On a small helicopter's flybar, a carbon rod 2 mm in diameter, two plastic levers set the pitch of the paddles. Each needs a piece that locks it to the rod at an angle chosen during assembly and adjustable afterwards.

The lever has a V notch of 120 degrees, 3 mm long, with its apex 3.2 mm from the rod's axis. It will be glued over your piece. The lever's flat cheek, which has a 2.15 mm hole for the rod, lies against one end.

If a paddle jams, the stalled servo puts 7.5 N on the lever's ball, 8 mm from the axis: 60 N mm. Slipping at about that load is welcome, since it saves the lever; slipping in normal flight is not. Count on 40,000 pieces a year, two per machine.

A 120 degree notch fits the corner of a hexagon. Hexagon bar 5.5 mm across flats has its corners 3.18 mm from the axis, so the notch seats on stock as it comes, and the corner carries the torque rather than the glue alone. A bar-fed lathe drills and chamfers the bore and parts the bar off in 3.2 mm lengths, just longer than the notch.

The bore is 2.05 mm, so the collar slides along the rod to its place, with a chamfer at one end to start it. An M1.6 set screw enters a flat at mid-length. It has 1.7 mm of thread, about five turns.

Tightened to 0.05 N m the screw presses with some 150 N. With friction of 0.2 at the screw and at the wall opposite, 1 mm from the axis, that holds about 60 N mm: roughly the jam load, as asked. The true slip point needs a test on carbon. Free-cutting steel taps cleanly at this size, and nickel keeps off rust.

The part in build123d (millimetres):

```python
"""Flybar collar. Axis along Z; the set screw enters the flat on +Y."""

import math
from build123d import *

LEAD_IN = 0.3
ROD_DRILL = 2.05
M1_6 = 1.6
HEX_AF = 5.5
HEX_L = 3.2
cos = lambda a: math.cos(math.radians(a))


def rod(a, b, d, end_d=None):
    """A cylinder or cone from a to b."""
    a, b = Vector(a), Vector(b)
    plane = Plane(a, z_dir=b - a)
    return Solid.make_cone(d / 2, end_d / 2, (b - a).length, plane) if end_d else Solid.make_cylinder(d / 2, (b - a).length, plane)


def lead_in(mouth, into, d, size=LEAD_IN):
    """The chamfer at the mouth of a hole."""
    return rod(mouth, Vector(mouth) + Vector(into) * size, d + 2 * size, d)


HEX_CORNER = HEX_AF / 2 / cos(30)

with BuildPart() as collar:
    with BuildSketch():
        RegularPolygon(HEX_CORNER, 6)
        Circle(ROD_DRILL / 2, mode=Mode.SUBTRACT)
    extrude(amount=HEX_L)
    add(lead_in((0, 0, HEX_L), (0, 0, -1), ROD_DRILL), mode=Mode.SUBTRACT)
    add(rod((0, 0, HEX_L / 2), (0, HEX_AF, HEX_L / 2), M1_6), mode=Mode.SUBTRACT)

result = collar.part
```
